Two battery cubes of a toy, set side by side, must pass up to 0.5 A through their corners, and this contact wraps one such corner; 60,000 a year. Take a vertical axis 3.9 mm inside both faces, the centre of the case's 3.9 mm corner radius: a 5 mm magnet stands inside the contact, 0.7 mm outward from the axis in both directions, and draws the cubes together with about 0.5 N, while on a building grid the cubes' faces stay 0.2 mm apart. The opening in the case reaches 2.65 mm past the axis along both faces and runs from 3.2 to 6.0 mm above the cube's underside, and a circuit board from 6.9 to 7.9 has two 1 mm holes for it, each 2.35 mm inward along one face and 0.6 mm outward along the other. A 4.3 mm post stands on the board on the same axis, its foot about 0.2 mm over the edge of both holes; fingers touch the contact.

The magnet has to pull through this piece, so it can't be steel. Brass conducts, bends and solders well, and nickel plating keeps fingers from tarnishing it. At this volume it is blanked from 0.3 mm strip and formed on a multi-slide.

The band is 2.7 mm high and bends round the axis at 4.05 mm, so it stands 0.15 mm proud of the case. On the grid each cube has 0.1 mm to bridge, and metal still meets metal first. Inside the bend the magnet clears the band by about 0.25 mm.

Both ends turn inward 2.5 mm past the axis, just short of the opening's edges. From each end a leg 0.8 mm wide rises through its hole and stops 0.1 mm below the board's top. Two soldered legs keep the band from twisting. One leg alone has 0.24 mm² of section, so 0.5 A is about 2 A/mm².

The part in CadQuery (millimetres):

```python
"""Corner contact. A band round the corner, about the post's axis; its turned-in ends rise into the board.
The origin lies on that axis, 3.2 above the cube's underside; z points up, and the corner points toward -x and -y."""

import cadquery as cq

GAP = 0.1  # each face stands back from the grid
PLATE_H = 3.2
BOARD_T = 1
BOARD_Z = 6.9
BOARD_TOP = BOARD_Z + BOARD_T
CONTACT_T = 0.3
CONTACT_H = 2.7
CONTACT_R = 4.05  # stands 0.15 proud of the case, so that the metal of two cubes meets first, also on the stud grid
CONTACT_REACH = 2.5  # from the post's axis to each turned-in end
CONTACT_LEG = (0.8, 0.6)  # width, and place from the post's axis

r, reach, t, (leg_w, leg_at) = CONTACT_R, CONTACT_REACH, CONTACT_T, CONTACT_LEG


def loop(inset):
    return (
        cq.Workplane("XY")
        .center((reach - r) / 2, (reach - r) / 2)
        .rect(reach + r - 2 * inset, reach + r - 2 * inset)
        .extrude(CONTACT_H)
        .edges("|Z and <X and <Y")
        .fillet(r - inset)
        .edges("(|Z and >X and <Y) or (|Z and <X and >Y)")
        .fillet(2 * t - inset)
    )


opening = (
    cq.Workplane("XY")
    .box(r, r, CONTACT_H, centered=False)
    .translate((leg_w / 2 - leg_at, leg_w / 2 - leg_at, 0))
)
band = loop(0).cut(loop(t)).cut(opening)

legs = (
    cq.Workplane("XY", origin=(0, 0, CONTACT_H))
    .moveTo(reach - t / 2, -leg_at)
    .rect(t, leg_w)
    .moveTo(-leg_at, reach - t / 2)
    .rect(leg_w, t)
    .extrude(BOARD_TOP - PLATE_H - CONTACT_H - GAP)
)

result = band.union(legs)
```
